A hypoid ring gear is screwed to a steel tube that turns a robot's forearm, and its distance from the pinion sets the backlash. Each gearbox comes out a little different: the fitter measures a gap of 0.3 to 0.7 mm between gear and tube shoulder, and your part fills it.

The tube has a 55 mm spigot and an 80 mm shoulder. The gear's back bears up to 82 mm diameter. Eight M5 screws pass through on a 68 mm circle, the first at 0°, and two 6 mm pins on the same circle at 22.5° and 202.5°. The joint carries 150 N m at its peak, in grease. One per robot, 200 robots a year.

The part has to be flat, of known thickness, and quick to pick. A stack of thin washers would trap grease and settle under the screws, so I use one full ring between the faces.

Stainless 304 shim stock is hard-wearing and stays clean on the shelf. The ring is drawn 0.5 mm thick, the middle of the range, and stocked from 0.3 to 0.7 mm in steps of 0.02 mm. Rolled stock is sold in coarser steps than that, and can be 0.02 mm off its nominal thickness. So each ring is cut from stock at least 0.04 mm thicker than its step, which leaves 0.01 mm or more to take off each face, and lapped on both faces to its step, within 0.005 mm, which also takes off the laser's burr. The fitter is then never more than 0.015 mm off.

It is laser-cut, 82 mm outside, like the gear's back. The bore is 55.2 mm, and the holes are 5.7 mm for the screws and 6.2 mm for the pins. The spigot centres the gear and the pins carry the torque, so the shim must touch neither tightly. It only takes the screws' clamping force.

The model, in build123d:

```python
"""J4 ring shim."""

import math
from collections import namedtuple
from build123d import *

X, Y, Z = Vector(1, 0, 0), Vector(0, 1, 0), Vector(0, 0, 1)
WAYS = {"+X": X, "-X": -X, "+Y": Y, "-Y": -Y, "+Z": Z, "-Z": -Z}
PITCH = {3: 0.5, 4: 0.7, 5: 0.8, 6: 1, 8: 1.25, 10: 1.5, 12: 1.75, 16: 2, 15: 1, 9.73: 0.907}  # ISO 261, coarse; M15 x 1 of a lock nut; G1/8 to ISO 228
CLEARANCE = {3: 3.4, 4: 4.5, 5: 5.5, 6: 6.6, 8: 9, 10: 11, 12: 13.5, 16: 17.5}  # ISO 273, medium
HEAD = {3: 5.5, 4: 7, 5: 8.5, 6: 10, 8: 13, 10: 16, 12: 18, 16: 24}  # ISO 4762
Cut = namedtuple("Cut", "kind way level points d depth screw sink cored lead", defaults=(0, 0, 0, None))


def clear(way, level, points, m, depth, sink=0):
    """Clearance holes for screws of size m, with counterbores sink deep."""
    return Cut("hole", way, level, points, CLEARANCE[m], depth, m, sink)


def drilled(way, level, points, d, depth):
    return Cut("hole", way, level, points, d, depth)


def spot(axis, s, u=0, v=0):
    return Vector({"X": (s, u, v), "Y": (u, s, v), "Z": (u, v, s)}[axis[-1]])


def across(axis, s, u=0, v=0):
    """The sketch plane across an axis; its coordinates are the other two, in their order."""
    flat = {"X": Plane.YZ, "Y": Plane.XZ, "Z": Plane.XY}[axis[-1]]
    return Plane(spot(axis, s, u, v), flat.x_dir, flat.z_dir)


def facing(way, s, u=0, v=0, x=None):
    """The place of a piece whose own z looks along way."""
    return Plane(spot(way, s, u, v), x or across(way, 0).x_dir, WAYS[way]).location


def ring(d, count, start=0, centre=(0, 0)):
    turns = [math.radians(start + 360 * k / count) for k in range(count)]
    return [(centre[0] + d / 2 * math.cos(t), centre[1] + d / 2 * math.sin(t)) for t in turns]


def polar(r, angle, centre=(0, 0)):
    return ring(2 * r, 1, angle, centre)[0]


def outline(points, blended=False):
    """A closed wire through (u, v) or (u, v, corner radius); blended corners are the cubic curves that lofts take."""
    corners, ends = [Vector(p[0], p[1]) for p in points], []
    for k, p in enumerate(corners):
        a, b = (corners[k - 1] - p).normalized(), (corners[(k + 1) % len(corners)] - p).normalized()
        r, half = points[k][2] if len(points[k]) > 2 else 0, math.acos(max(-1, min(1, a.dot(b)))) / 2
        ends.append((p + a * (r / math.tan(half)), p + (a + b).normalized() * (r / math.sin(half) - r), p + b * (r / math.tan(half))) if r else (p,))
    edges = []
    for corner, here, after in zip(corners, ends, ends[1:] + ends[:1]):
        if len(here) > 1 and blended:
            edges.append(Edge.make_bezier(here[0], here[0] + (corner - here[0]) * 0.55, here[2] + (corner - here[2]) * 0.55, here[2]))
        elif len(here) > 1:
            edges.append(Edge.make_three_point_arc(*here))
        edges.append(Edge.make_line(here[-1], after[0]))
    return Wire(edges)


def oblong(u0, u1, v0, v1, r=0):
    return [(u0, v0, r), (u1, v0, r), (u1, v1, r), (u0, v1, r)]


def extruded(points, axis, start, end, mode=Mode.ADD):
    extrude(across(axis, start) * Face(outline(points)), amount=abs(end - start), dir=spot(axis, end - start).normalized(), mode=mode)


def rod(d, axis, start, end, centre=(0, 0), mode=Mode.ADD):
    add(Solid.make_cylinder(d / 2, abs(end - start), Plane(facing("+" + axis, min(start, end), *centre))), mode=mode)


def cut_away(c):
    if isinstance(c.d, tuple):
        w, h, r = c.d
        return [Solid.extrude(across(c.way, c.level, *p) * Face(outline(oblong(-w / 2, w / 2, -h / 2, h / 2, r))), WAYS[c.way] * -c.depth) for p in c.points]
    r, wall = c.d / 2, [(c.d / 2, 0), (c.d / 2, -c.depth)]
    if c.kind == "tap":  # the tap drill goes three pitches deeper
        wall += [(r - PITCH[c.d] / 2, -c.depth), (r - PITCH[c.d] / 2, -c.depth - 3 * PITCH[c.d])]
    if c.kind == "pointed":
        wall += [(0.1, -c.depth - 0.6 * r)]
    if c.lead:
        wall[:1] = [(r + c.lead[0], 0), (r, -c.lead[1])]
    if c.sink:
        wall[:1] = [((HEAD[c.screw] + 1) / 2, 0), ((HEAD[c.screw] + 1) / 2, -c.sink), (r, -c.sink)]
    inner = c.cored / 2 if c.kind == "channel" else 0
    room = Solid.revolve(Plane.XZ * Face(outline([(inner, 0), *wall, (inner, wall[-1][1])])), 360, Axis.Z)
    return [facing(c.way, c.level, *p) * room for p in c.points]


def machine(*cuts):
    """Cuts faces, then seats and channels, then holes into the part being built."""
    for kinds in (["recess"], ["seat", "channel"], ["hole", "pointed", "ream", "tap", "tap through"]):
        rooms = [room for c in cuts if c.kind in kinds for room in cut_away(c)]
        if rooms:
            add(rooms, mode=Mode.SUBTRACT)


J4_OFFSET = 32  # of the hypoid pinion
CARTRIDGE_NOSE = 66
J5_INNER = ring(42, 8)
RING_PINS = [polar(21, a) for a in (67.5, 112.5, 247.5, 292.5)]  # they carry the torque of the wrist's ring gears
J4_GEAR_SCREWS, J4_GEAR_PINS = ring(68, 8), ring(68, 2, 22.5)
Hypoid = namedtuple("Hypoid", "bore boss web inner d height teeth starts module offset holes head head_l shank stand")
RING_BORE, HYPOID_OFFSET, BLOCK_FRONT = 34, 22, 50
J4_HYPOID = Hypoid(55, 1, 7, 94, 126, 15.5, 52, 2, 1.5, J4_OFFSET, [clear("+Z", 7, J4_GEAR_SCREWS, 5, 7), drilled("+Z", 7, J4_GEAR_PINS, 6, 7)], 24, 34, 77, CARTRIDGE_NOSE)
WRIST_HYPOID = Hypoid(RING_BORE, 4, 8.5, 68, 96, 11.2, 48, 2, 1.1, HYPOID_OFFSET, [clear("+Z", 8.5, J5_INNER, 4, 8.5), drilled("+Z", 8.5, RING_PINS, 4, 8.5)], 20, 25, 95, BLOCK_FRONT)
SHIM = 0.5  # shims are picked at assembly: those behind the ring gears and the bevel pinion set the backlash, those under the hypoid pinions' heads the contact
Flat = namedtuple("Flat", "shape t cuts", defaults=((),))  # cut from sheet: its underside lies on z = 0
J4_RING_SHIM, WRIST_RING_SHIM = (Flat(h.inner - 12, SHIM, [drilled("+Z", SHIM, [(0, 0)], h.bore + 0.2, SHIM), *[drilled("+Z", SHIM, c.points, c.d + 0.2, SHIM) for c in h.holes]]) for h in (J4_HYPOID, WRIST_HYPOID))
f = J4_RING_SHIM

with BuildPart() as plate:
    if isinstance(f.shape, list):
        extruded(f.shape, "Z", 0, f.t)
    else:
        rod(f.shape, "Z", 0, f.t)
    if f.cuts:
        machine(*f.cuts)

result = plate.part
```
